- Right half of a vehicle's nose housing, beside a scanner recess. Sizes are outward from the vehicle's middle, up from the floor, and forward from the back plate.
- Roof: underside 259 mm up. It reaches 76 mm forward between 84 and 200 mm out, and 244 mm out at the back.
- Jaw floor: top 48 mm up, 104 mm out in front, 143 mm at the back.
- Signal light behind the front, 100 × 106 mm, centre 143 out, 203 up. M3 screws from there: (±44, 47), (−44, −47), (44, −19).
- Charging contact on the front: 148 out, 116 up, tilted 35 degrees with its outer end up, M4 screws 29 mm to each side, 15.6 mm stud.
- Aerial: M12 stud through the outer side, 160 up.
- Two M3 × 6 button-head screws in the front: one 182 out, 146 up, one 110 out, 74 up.
- Indoor use, 12 a year.

Four walls have to meet roof, jaw and back plate. At 12 a year I fold them from one laser-cut blank of 3 mm S235. The front wall is the base, and the recess wall, the outer side and the chin fold back from it. Side and chin meet without a fold, and that single seam is welded and dressed.

The outer side slants from 200 mm in front to 243 mm at the back, as the roof does. Its outer face ends 1.6 mm short of the back plate. The edge is cut square to the slanted wall, so its inner corner comes within 0.1 mm of the plate, and the weld fills the groove that opens outward.

Six slanted slots, 8 mm wide, let the signal light through, so the lamp itself stays protected behind steel. The contact gets a 16 mm hole for its stud and two holes for M4 clinch nuts, so that no loose nuts have to be held inside the nose. The aerial has a 12.5 mm hole. Four clearance holes for the light's screws, two M3 threads in the front and a notch in the outer side complete it.

CAD program (build123d, mm):

```python
"""Right cheek. x = 0 is the vehicle's middle and z = 0 the floor. Forward is -y, and y = 0 is the back plate's rear face, so its front face is y = -3.
It is drawn for the left side, +x, and mirrored at the end."""

import math
from build123d import *

SIDES = (1, -1)
DOWN = (Align.CENTER, Align.CENTER, Align.MAX)
CLEAR = {3: 3.4, 4: 4.5, 5: 5.5, 6: 6.6, 8: 9, 10: 11, 12: 13.5, 16: 17.5}  # clearance holes, ISO 273
CLINCH = {4: (5.4, 7.9), 5: (6.4, 8.7)}  # clinch nuts: hole and body
NOSE_T, NOSE_Y, NOSE_Z, NOSE_LOW = 3, -79, 262, 48
RECESS_X, CHEEK_HALF, NOSE_HALF, CHIN = 84, 200, 243, (100, 118)
CHEEK_NOTCH = [(50, 186), (9, 186), (-9, 200), (-9, 210), (9, 224), (50, 224)]  # in the slanted wall, from its middle
JAW_Z = (93, 128)
LIGHT_AT, LIGHT_SCREWS = (143, 203), [(-44, 47), (44, 47), (-44, -47), (44, -19)]
LIGHT_SLOTS = [(111, 238, 117, 243), (110, 219, 152, 246), (110, 201, 177, 243), (110, 183, 178, 226), (112, 166, 178, 208), (135, 163, 176, 189)]
PAD_AT, PAD_TILT, PAD_SCREW, CHEEK_SCREWS = (148, 116), 35, 29, [(182, 146), (110, 74)]
AERIAL_Z = 160


def along(y):
    """The plane at y, with x and z as its coordinates; it faces the nose."""
    return Plane.XZ.offset(-y)


def facing(point, way, x_dir=None):
    """The place at a point whose z axis looks that way."""
    return Location(Plane(origin=point, z_dir=way, x_dir=x_dir))


def outline(points, mode=Mode.ADD):
    """A polygon where its corners say, whichever way round they are given."""
    area = sum(a[0] * b[1] - b[0] * a[1] for a, b in zip(points, [*points[1:], points[0]]))
    return Polygon(*(points if area > 0 else points[::-1]), align=None, mode=mode)


def circles(points, d, mode=Mode.SUBTRACT):
    with Locations(*points):
        Circle(d / 2, mode=mode)


def drill(places, d, depth):
    """Holes down the -z axis of each place."""
    with Locations(*places):
        Cylinder(d / 2, depth, align=DOWN, mode=Mode.SUBTRACT)


def folded(facets, thick, outward, loose=None):
    """One blank folded on the brake. facets: the corners of each flat face of its outer skin, and the number of the facet that it is folded from.
    outward: the way the first facet looks. Facets that meet without a fold leave a seam, which is welded and dressed.
    loose: a facet that is cut apart and welded in; then the blank and that facet are given back."""
    radius = thick
    loops = [[Vector(p) for p in corners] for corners, _ in facets]
    edges_of = lambda loop: list(zip(loop, loop[1:] + loop[:1]))
    normal = lambda loop: sum((a.cross(b) for a, b in edges_of(loop)), Vector()).normalized()
    meets = lambda loop, a, b: any((p - a).length + (q - b).length < 0.01 for p, q in edges_of(loop))
    if normal(loops[0]).dot(Vector(outward)) < 0:
        loops[0].reverse()
    for loop, (_, parent) in list(zip(loops, facets))[1:]:
        if any(meets(loops[parent], a, b) for a, b in edges_of(loop)):
            loop.reverse()
    solids, tangents = [], {}
    for k, loop in enumerate(loops):
        n, lines = normal(loop), []
        for a, b in edges_of(loop):
            way, back = (b - a).normalized(), 0
            other = next((j for j, o in enumerate(loops) if j != k and meets(o, b, a)), None)
            fold = other is not None and loose not in (k, other) and (facets[k][1] == other or facets[other][1] == k)
            if other is not None:
                angle = math.atan2(n.cross(normal(loops[other])).dot(way), n.dot(normal(loops[other])))
                inner = thick * (angle > 0)
                back = (radius * fold + inner) * math.tan(abs(angle) / 2) + (0 if fold else 0.02 if loose in (k, other) else 0.25)
            lines.append((a + n.cross(way) * back, way, (other, angle) if fold else None))
        corners = []
        for (p, u, _), (q, v, _) in zip(lines[-1:] + lines[:-1], lines):
            corners.append(p + u * ((q - p).cross(v).dot(n) / u.cross(v).dot(n)))
        for (a, b), (_, _, fold) in zip(edges_of(corners), lines):
            if fold:
                tangents[k, fold[0]] = (a, b, fold[1], n)
        solids.append(Solid.extrude(Face(Wire.make_polygon(corners)), -n * thick))
    for k, parent in [(k, facet[1]) for k, facet in enumerate(facets) if k not in (0, loose)]:
        (a, b, angle, n), (c, d, _, _) = tangents[parent, k], tangents[k, parent]
        way = (b - a).normalized()
        start, end = max(0, (d - a).dot(way)) + 0.5, min((b - a).length, (c - a).dot(way)) - 0.5
        p, q = a + way * start, a + way * end
        centre = p - n * (radius + thick if angle > 0 else -radius)
        strip = Face(Wire.make_polygon([p, q, q - n * thick, p - n * thick]))
        solids.append(Solid.revolve(strip, abs(math.degrees(angle)), Axis(centre, way if angle > 0 else -way)))
    patch = solids.pop(loose) if loose else None
    blank = solids[0].fuse(*solids[1:], tol=1e-4).clean()
    return (blank, patch) if loose else blank


NOSE_BACK = -NOSE_T - 1.6  # where the slanted walls end
NOSE_SIDE = facing(((CHEEK_HALF + NOSE_HALF) / 2, (NOSE_Y + NOSE_BACK) / 2, AERIAL_Z), (NOSE_BACK - NOSE_Y, CHEEK_HALF - NOSE_HALF, 0), (NOSE_HALF - CHEEK_HALF, NOSE_BACK - NOSE_Y, 0))
PAD_PLACE = Location(along(NOSE_Y)) * Pos(*PAD_AT) * Rot(0, 0, PAD_TILT)


def make_left_cheek():
    top, run = NOSE_Z - NOSE_T, NOSE_HALF - CHEEK_HALF
    a, b, c, d, e = [(x, NOSE_Y, z) for x, z in [(RECESS_X, top), (CHEEK_HALF, top), (CHEEK_HALF, CHIN[1]), (CHIN[0], NOSE_LOW), (RECESS_X, JAW_Z[0])]]
    behind = lambda p: (p[0] + run, NOSE_BACK, p[2])
    with BuildPart() as cheek:
        add(folded([([a, b, c, d, e], None), ([b, c, behind(c), behind(b)], 0), ([c, d, behind(d), behind(c)], 0), ([a, e, (RECESS_X, -NOSE_T, JAW_Z[0]), (RECESS_X, -NOSE_T, top)], 0)], NOSE_T, (0, -1, 0)))
        with BuildSketch(along(NOSE_Y)):
            for x0, z0, x1, z1 in LIGHT_SLOTS:
                SlotCenterPoint(((x0 + x1) / 2, (z0 + z1) / 2), (x1, z1), 8)
            with Locations(LIGHT_AT):
                circles(LIGHT_SCREWS, CLEAR[3], Mode.ADD)
            circles(CHEEK_SCREWS, 3, Mode.ADD)
        extrude(amount=-NOSE_T, mode=Mode.SUBTRACT)
        drill([PAD_PLACE * Pos(s * PAD_SCREW, 0) for s in SIDES], CLINCH[4][0], NOSE_T)
        drill([PAD_PLACE], 16, NOSE_T)
        drill([NOSE_SIDE], 12.5, NOSE_T)
        with BuildSketch(NOSE_SIDE):
            outline([(u, z - AERIAL_Z) for u, z in CHEEK_NOTCH])
        extrude(amount=-NOSE_T, mode=Mode.SUBTRACT)
    return cheek.part


part = make_left_cheek()

with BuildPart() as twin:
    add(part)
    mirror(about=Plane.YZ, mode=Mode.REPLACE)

result = twin.part
```
